We need the rear half of a motor stator's insulation. Besides insulating eight coils, it holds their terminal pins and the board that joins them.

Heights are from the stack's rear face, radii from the axis, angles from the cable side.

- Stack: 53.5 mm long, bore 38.16; poles 6.5 wide, shoe backs at 20.9, flat slot bottoms at 26.7. The front half's liners go 26.4 mm deep.
- Coils: 3.6 mm high at the shoe, 4.9 at the slot bottom, plus whatever they sit on. Each end takes two wraps of 0.71 mm wire on a pin.
- Pins: 1 mm across, 7 long, two a pole, 19.8 mm out and 5.4 mm either side of its centreline.
- Board: 1 mm thick, with 1.5 mm holes at radius 27, at 67.5°, 157.5°, 202.5° and 292.5°.
- Bracket room: 9.5 mm deep, 54 mm across flats at its floor; ribs up to 5 mm wide on the pole centrelines, out to radius 20.1. On the cable side two bosses, 10.6 mm either side of centre and from 24.9 mm outward, come down to a height of 5 mm.

The wire pulls on the pins during winding. Coils reach 110 °C. Make 20,000 a year.

Sixteen pins and a board have to sit squarely over the coils, so I mould their supports in one piece with the slot liners, in PA6 V0. Its long-term rating at 110 °C is still to be confirmed.

The liners are 0.65 mm thick, 26.4 mm deep and tapered by 0.5°. Together with the front half they leave 0.7 mm of the stack's length free.

Each pin stands in a 2.6 mm boss on the inner wall, in a 0.96 mm hole. That grips it over 3.6 mm, enough for winding; the soldered board then steadies it. The bosses stay just outside the bore.

Four ribs in the slot corners carry the board at 6.2 mm, above the 5.7 mm coil heads and the wraps. Posts of 1.3 mm pass through it and are heat-staked to 2.4 mm heads. Their uneven spacing allows only one angle for the board. Heads and pins end well short of the room's floor.

The part in CadQuery (millimetres):

```python
"""Rear insulator, drawn with its posts already staked. For the mould set staked to False: the posts then stand straight, 3.05 above their ribs."""

import math
import cadquery as cq

LEAD_IN = 0.3
POLES = 8
pole_w, shoe, slot = 6.5, 20.9, 26.7
wall, liner, flange_w, end_plate = 0.65, 26.4, 14.8, 0.8  # insulator
wire, build = 0.71, (3.6, 4.9)  # 30 turns, thicker toward the slot's bottom, leave 2.3 for the needle
pin_d, pin_l, pin_at, boss_d, wraps = 1, 7, (19.8, 5.4), 2.6, 2  # terminal pins
post_r, board_t = 27, 1  # junction board
LINER_DRAFT, LINER_GRIP = 0.5, 0.02
LINER_CORNER_R = 2  # the thicker corner between two coils leads the melt down the liner
PIN_PROUD = 0.8
PIN_GRIP = 0.04
flange_h = end_plate + build[0] + 0.2  # height of the insulator's inner wall
board_at = flange_h + wraps * wire + 0.2  # the wire is wrapped on the pins under the board
pin_foot = board_at + board_t + PIN_PROUD - pin_l
WALL_GROWN, CHEEK_W = 0.2, 13  # above the stack the insulator's walls are thicker, and the outer one is high only behind the coils
POST_D = 1.3
POST_RIB_W = 2
POST_HEAD_D, POST_HEAD_H = 2.4, 0.6  # heat-staked over the board
POST_ANGLES = (67.5, 157.5, 202.5, 292.5)


def tan(degrees):
    return math.tan(math.radians(degrees))


def turned(point, degrees):
    """A corner (x, y, and perhaps its radius) turned about the axis."""
    c, s = math.cos(math.radians(degrees)), math.sin(math.radians(degrees))
    return (point[0] * c - point[1] * s, point[0] * s + point[1] * c, *point[2:])


def spun(body, degrees):
    """A body turned about the axis."""
    return body.rotate((0, 0, 0), (0, 0, 1), degrees)


def across_slot(half):
    """A slot's outline from the corners on its first pole's side; the last one lies on the slot's middle."""
    return half + [turned((x, -y, *r), 360 / POLES) for x, y, *r in half[-2::-1]]


def outline(corners):
    """A face through corners (x, y) or (x, y, radius)."""
    face = cq.Face.makeFromWires(cq.Wire.makePolygon([cq.Vector(c[0], c[1], 0) for c in corners], close=True))
    for radius in sorted({c[2] for c in corners if len(c) > 2}):
        spots = [c[:2] for c in corners if c[2:] == (radius,)]
        face = face.fillet2D(radius, [v for v in face.Vertices() if any(math.dist((v.X, v.Y), s) < 1e-4 for s in spots)])
    return face


def octagon(across, radius):
    half = across / 2
    return [turned((half, half * tan(22.5), radius), 45 * k) for k in range(8)]


def drafted(corners, start, end, draft):
    """A prism of the outline from z = start to end, which narrows on the way by its draft."""
    prism = cq.Workplane(obj=cq.Solid.extrudeLinear(outline(corners), cq.Vector(0, 0, abs(end - start)), draft))
    if end < start:
        prism = prism.mirror("XY")
    return prism.translate((0, 0, start))


def post_rib():
    """The rib in a slot's corner that carries one of the board's posts."""
    half, back = POST_RIB_W / 2, slot / math.cos(math.pi / POLES) - 0.7
    return [(post_r - half, -half, 0.7), (back, -half), (back, half), (post_r - half, half, 0.7)]


def slot_body(inner, outer, side, side_r, corner_r):
    """The body of a slot down to the liner's end: a block along each of its two poles, and one in the corner between them."""
    r = (side_r,) if side_r else ()
    past = flange_w / 2 + 0.6
    block = drafted([(inner, side, *r), (outer, side, *r), (outer, past), (inner, past)], 0, -liner, LINER_DRAFT)
    corner = across_slot([(inner + 2, flange_w / 2 - 1), (outer, flange_w / 2 - 1), (outer, outer * tan(22.5), corner_r)])
    return (
        block
        .union(spun(block.mirror("XZ"), 360 / POLES))
        .union(drafted(corner, 0, -liner, LINER_DRAFT))
    )


def winding_room():
    """The inside of a slot's liner, out through its opening."""
    opening = across_slot([(shoe - 0.6, flange_w / 2), (shoe + 3.5, flange_w / 2)] + [
        turned((shoe + 3.5, -flange_w / 2), 360 / POLES), turned((shoe - 0.6, -flange_w / 2), 360 / POLES)][:0]
    ) if False else [
        (shoe - 0.6, flange_w / 2), (shoe + 3.5, flange_w / 2),
        turned((shoe + 3.5, -flange_w / 2), 360 / POLES), turned((shoe - 0.6, -flange_w / 2), 360 / POLES)]
    return (
        slot_body(shoe + wall, slot - wall, pole_w / 2 + wall, 0, LINER_CORNER_R)
        .union(drafted(opening, 0, -liner, LINER_DRAFT))
    )


def pin_boss():
    """On a pole's inner flange, at y = 0, with the blind hole for a terminal pin."""
    x, half, back = pin_at[0], boss_d / 2, shoe + wall / 2
    hole = cq.Workplane(origin=(x, 0, pin_foot)).circle((pin_d - PIN_GRIP) / 2).extrude(flange_h)
    return drafted([(x - half, -half, half - 0.1), (back, -half), (back, half), (x - half, half, half - 0.1)], 0, flange_h, LINER_DRAFT).cut(hole)


staked = True

pole, t, flange, top = pole_w / 2, wall, flange_w / 2, board_at

# outer wall
half = (
    drafted(octagon(2 * (slot + WALL_GROWN), 1.2), 0, top, LINER_DRAFT)
    .cut(drafted(octagon(2 * (slot - t), LINER_CORNER_R), 0, top, -LINER_DRAFT))
)
corner = drafted(
    across_slot([(shoe, CHEEK_W / 2), (slot + 1, CHEEK_W / 2), (slot + 1, (slot + 1) * tan(22.5))]),
    top, flange_h, LINER_DRAFT)
for k in range(POLES):
    half = half.cut(spun(corner, 360 / POLES * k))

# on each pole a saddle and an inner flange, with two bosses
inner = shoe - WALL_GROWN
saddle = (
    cq.Workplane(origin=(shoe + t / 2, 0, 0))
    .box(slot - shoe - t, 2 * (pole + t), end_plate, centered=(False, True, False))
    .edges("|X and >Z").fillet(0.6)
)
boss = pin_boss()
on_pole = (
    saddle
    .union(drafted([(inner, -flange), (shoe + t, -flange), (shoe + t, flange), (inner, flange)], 0, flange_h, LINER_DRAFT))
    .union(boss.translate((0, -pin_at[1], 0)))
    .union(boss.translate((0, pin_at[1], 0)))
)
for k in range(POLES):
    half = half.union(spun(on_pole, 360 / POLES * k))

# the liners
lined = slot_body(shoe, slot, pole - LINER_GRIP, 0.5, 1.2)
room = winding_room()
plain = lined.cut(room)
ribbed = lined.cut(room.cut(spun(drafted(post_rib(), 0, -liner, -LINER_DRAFT), 180 / POLES)))
for k in range(POLES):
    half = half.union(spun(ribbed if 360 / POLES * (k + 0.5) in POST_ANGLES else plain, 360 / POLES * k))

# the posts on their ribs
rib = drafted(post_rib(), 0, top, LINER_DRAFT)
if staked:
    post = (
        cq.Workplane(origin=(post_r, 0, top + board_t)).circle(POST_HEAD_D / 2).extrude(POST_HEAD_H)
        .faces(">Z").edges().chamfer(LEAD_IN)
        .union(cq.Workplane(origin=(post_r, 0, top)).circle(POST_D / 2).extrude(board_t))
    )
else:
    post = (
        cq.Workplane(origin=(post_r, 0, top)).circle(POST_D / 2)
        .extrude(board_t + POST_HEAD_H * (POST_HEAD_D / POST_D) ** 2)
        .faces(">Z").edges().chamfer(LEAD_IN)
    )
for a in POST_ANGLES:
    half = half.union(spun(rib, a)).union(spun(post, a))

result = half
```
